We need a small nut that tightens the line holding a folded solar wing. A screw through the wing draws the nut outward; the line, 0.8 mm thick, passes through the nut and pulls back with 200 N.

Heights are from the floor of a slot 5 mm wide in the anchor below. Two bars, 2 mm thick, cross the slot 4.1 mm either side of the nut's axis, 2 mm up. The line runs along the slot, under each bar and up between bar and nut.

The wing's inner face starts 12.8 mm up and ends 9 mm up, on the anchor. The M2.5 screw reaches 4.3 mm below that face. Above the nut the wing has a hole of 6.6 mm, 1.6 mm deep, closed by a panel that the nut must not touch. The screw must catch the nut while it stands on the floor. It works in vacuum, and the line must not be cut. Sixteen a year.

The nut must not turn, must catch its screw early and must treat the line gently. A square of 4.5 mm settles the first: it cannot turn in the 5 mm slot, and it fits the 4.6 mm left between the two strands. Its diagonal of 6.4 mm still enters the wing's 6.6 mm hole.

Standing on the floor, a nut 9 mm long meets the screw's tip about 0.5 mm deep, before the wing is drawn down. The thread is 5.9 mm deep. With the nut 0.8 mm short of the panel, the screw holds by 5.1 mm, two diameters.

The line's eye is 1.6 mm wide and lies 7.1 mm down, below the screw's tip. Under it remain 1.1 mm of metal: 200 / (2 x 1.1 x 4.5) = 20 MPa in shear.

Stainless square bar needs only sawing, drilling and tapping. Tumbling rounds the eye's mouths for the line. The tapping hole, 7.25 mm deep, breaks through the eye's roof, which lies 6.3 mm down. That vents the thread in vacuum, but leaves edges inside the eye that tumbling does not reach: they must be smoothed with abrasive cord, drawn through the eye, before the line goes in.

The model, in CadQuery:

```python
"""Tie nut. z = 0 is its top, 9 mm above the slot's floor when it stands there; y runs along the slot."""

import cadquery as cq

PITCH = {2: 0.4, 2.5: 0.45, 3: 0.5, 4: 0.7, 5: 0.8}
TIE_NUT, TIE_NUT_THREAD, TIE_NUT_EYE, TIE_EYE = (4.5, 9), 5.9, 7.1, 1.6  # standing on the anchor's floor, the nut meets its screw while the wing is still unbowed


def tap(body, m, deep):
    """A tapped hole down from the middle of the top, with its core drilled three pitches deeper."""
    body = body.faces(">Z").workplane(origin=(0, 0, 0)).hole(m, deep)
    return body.faces(">Z").workplane(origin=(0, 0, 0)).hole(m - PITCH[m], deep + 3 * PITCH[m])


side, long = TIE_NUT
nut = cq.Workplane("XY").rect(side, side).extrude(-long)
nut = tap(nut, 2.5, TIE_NUT_THREAD)
nut = nut.faces(">Y").workplane(origin=(0, 0, -TIE_NUT_EYE)).hole(TIE_EYE)

result = nut
```
